Each locker door of a delivery robot swings 100 degrees on a pin hidden behind the body, and two of these arms join door and pin. From the pin's axis, the door plate's back face lies 10.2 mm outboard when shut, with an M4 screw 46 mm and a 3 mm locating pin 37 mm toward the free edge; the arm turns on a bush 7 mm outside and 8 mm long, a spring hooks in 22 mm from the axis, and a fixed stop strip, whose back face is 6 mm outboard and whose near corner is 29 mm toward the free edge and 9 mm outboard, must be cleared and then met at full swing. Someone may push with 100 N at the open door's edge, about 276 mm from the arms' feet; it works outdoors, and 480 are needed a year.

The arm has to carry the door round a strip that stands between door and pin. Its curved part is concentric with the pin, from 33 to 51 mm radius, so it passes the strip's corner with 2.6 mm to spare all through the swing and needs only a short slot in the body. At 100 degrees its straight edge lies flat on the strip.

Two arms share 100 N x 276 mm, so each root takes 13.8 N m. With 7.94 mm plate and an 18 mm root, less the screw and pin holes, that is about 37 MPa from bending alone, well below what 6061-T6 bears.

The flat shape is laser-cut from plate. One jig, which locates on the root, then drills the bush bore, the spring's 2 mm hole and the two root holes, so every door hangs alike. The screw draws the root down and the pin keeps it square.

CAD program (FreeCAD, mm):

```python
"""Gooseneck, door shut. The pin's axis is at x = 281.04, y = 321; +x points outboard and -y toward the door's free edge.

Drawn about the middle of its thickness; its root stands on the door plate's back face.
"""

import math
import FreeCAD as App
import Part
from FreeCAD import Vector

T_HEAVY = 4.76
WALL = 4
HALF_W = 300
UP = Vector(0, 0, 1)
LEFT = Vector(1, 0, 0)


def polar(radius, degrees, centre=Vector(0, 0, 0)):
    return centre + Vector(radius * math.cos(math.radians(degrees)), radius * math.sin(math.radians(degrees)), 0)


def hole(place, way, d, depth):
    """A drill's cylinder, sunk from a place against the given way."""
    return Part.makeCylinder(d / 2, depth, place, -way)


PIN_LONG = 12
LINER_FACE = HALF_W - WALL
GASKET_GAP = 4.2
LINER_BACK = LINER_FACE - T_HEAVY
FACE_X = LINER_BACK - GASKET_GAP
NECK_R = (33, 51)
NECK_T = 7.94
EYE_R = 6
DOOR_SWING = 100
HINGE_X, HINGE_Y, KNEE_R = FACE_X - EYE_R, 321, (NECK_R[1] - NECK_R[0]) / 2
ARM_ANGLE = 270 - DOOR_SWING - math.degrees(math.asin((KNEE_R - EYE_R) / (NECK_R[0] + KNEE_R)))  # the gooseneck's arm, door shut; open, its edge lies on the stop strip
NECK_BUSH_D = 7
NECK_SCREW = Vector(LINER_FACE, HINGE_Y - NECK_R[1] + 5, 0)
NECK_PIN = Vector(LINER_FACE, HINGE_Y - NECK_R[0] - 4, 0)
NECK_PIN_D = 3
NECK_TAP = 14
HOOK_AT = 22
HOOK_HOLE = 2
AXIS = Vector(HINGE_X, HINGE_Y, 0)
NECK_HOLES = [(AXIS, NECK_BUSH_D), (polar(HOOK_AT, ARM_ANGLE - 1, AXIS), HOOK_HOLE)]  # for the bush and the spring's hook


def neck():
    inner, outer = NECK_R
    knee = polar(inner + KNEE_R, ARM_ANGLE, AXIS)

    # The arm's straight sides touch the eye and the knee at these angles
    spread = math.degrees(math.acos((EYE_R - KNEE_R) / (inner + KNEE_R)))
    near, far = ARM_ANGLE + spread, ARM_ANGLE - spread

    # Where the arm's near side runs into the inner arc
    corner = polar(inner, near - math.degrees(math.acos(EYE_R / inner)), AXIS)

    eye_near, eye_far = polar(EYE_R, near, AXIS), polar(EYE_R, far, AXIS)
    knee_far, knee_end = polar(KNEE_R, far, knee), polar(outer, ARM_ANGLE, AXIS)
    outer_end, inner_end = polar(outer, 270, AXIS), polar(inner, 270, AXIS)
    root_low = Vector(LINER_BACK, HINGE_Y - outer, 0)
    root_high = Vector(LINER_BACK, HINGE_Y - inner, 0)

    outline = Part.Wire([
        Part.Arc(eye_near, polar(EYE_R, ARM_ANGLE + 180, AXIS), eye_far).toShape(),
        Part.LineSegment(eye_far, knee_far).toShape(),
        Part.Arc(knee_far, polar(KNEE_R, (far + ARM_ANGLE) / 2, knee), knee_end).toShape(),
        Part.Arc(knee_end, polar(outer, 220, AXIS), outer_end).toShape(),
        Part.LineSegment(outer_end, root_low).toShape(),
        Part.LineSegment(root_low, root_high).toShape(),
        Part.LineSegment(root_high, inner_end).toShape(),
        Part.Arc(inner_end, polar(inner, 220, AXIS), corner).toShape(),
        Part.LineSegment(corner, eye_near).toShape(),
    ])
    outline.translate(Vector(0, 0, -NECK_T / 2))
    body = Part.Face(outline).extrude(UP * NECK_T)
    return body.makeFillet(2, [e for e in body.Edges if e.CenterOfMass.distanceToPoint(corner) < 0.01])


cuts = [hole(xy + UP * (NECK_T / 2), UP, d, NECK_T) for xy, d in NECK_HOLES]
cuts.append(hole(NECK_SCREW, LEFT, 4, T_HEAVY + NECK_TAP))
cuts.append(hole(NECK_PIN, LEFT, NECK_PIN_D, PIN_LONG + 1))

result = neck().cut(cuts)
Part.show(result)
```
